An electronics box on the side of our telescope faces open space and needs a thermal cover that a technician can take off in a minute.

The box stands on a flat panel; measure from the box's centre and the panel's face. It is 136 mm wide, 176 mm long and 65 mm high with its lid. Button-head screws stand 2.2 mm above the lid. All cables enter from below, through the panel. The panel is 8 mm thick, and ends 74 mm from the centre on both sides and 93 mm at one end. At the other end the next box begins at 105 mm. Nothing limits the height.

The cover sees vacuum, full Sun and shadow in turn, and 8 g at launch. One a year.

With no cables through the sides or top, the cover can be a plain cap that drops over the box and is taped to the panel round its edge. Peeling the tape frees it. A gap of 30 mm stays untaped in the middle of each long side, because air shut in under the cap would tear it loose as the rocket climbs.

I cut it from glass cloth over aluminised film, 2 mm in all, and sew it to shape. Inside it is 140 × 180 mm, 2 mm clear of the box on every side, so that it slips on without dragging. The inside height is 68 mm, which clears the screw heads at 67.2 mm; they would otherwise rub the film through during launch.

Outside it measures 144 × 184 mm and 70 mm high, so its edge still lands on the panel with 1 to 2 mm left for its position. That is too little for tape to grip, so on those three sides the tape folds over the panel's edge and sticks to its 8 mm of thickness. The upright corners and the top edges are rounded, because a sharp fold would crack the film.

The model, in CadQuery:

```python
"""Main box blanket."""

import cadquery as cq


def both(half):
    return (-half, half)


def widened(limits, by):
    return (limits[0] - by, limits[1] + by)


CLOTH = 2
MAIN_BOX_X = both(68)
MAIN_BOX_Y = both(88)
MAIN_BOX_DEEP = 62
COSY_H = MAIN_BOX_DEEP + 6


def block(x, y, z, radius):
    """A box between three pairs of limits, its upright edges rounded."""
    return (
        cq.Workplane("XY", origin=((x[0] + x[1]) / 2, (y[0] + y[1]) / 2, z[0]))
        .rect(x[1] - x[0], y[1] - y[0])
        .extrude(z[1] - z[0])
        .edges("|Z")
        .fillet(radius)
    )


def box_cosy(grow=0):
    """The room under the main box's blanket."""
    return (
        block(widened(MAIN_BOX_X, 2 + grow), widened(MAIN_BOX_Y, 2 + grow), (0, COSY_H + grow), 8 + grow)
        .faces(">Z")
        .edges()
        .fillet(5 + grow)
    )


blanket = box_cosy(CLOTH).cut(box_cosy())

result = blanket
```
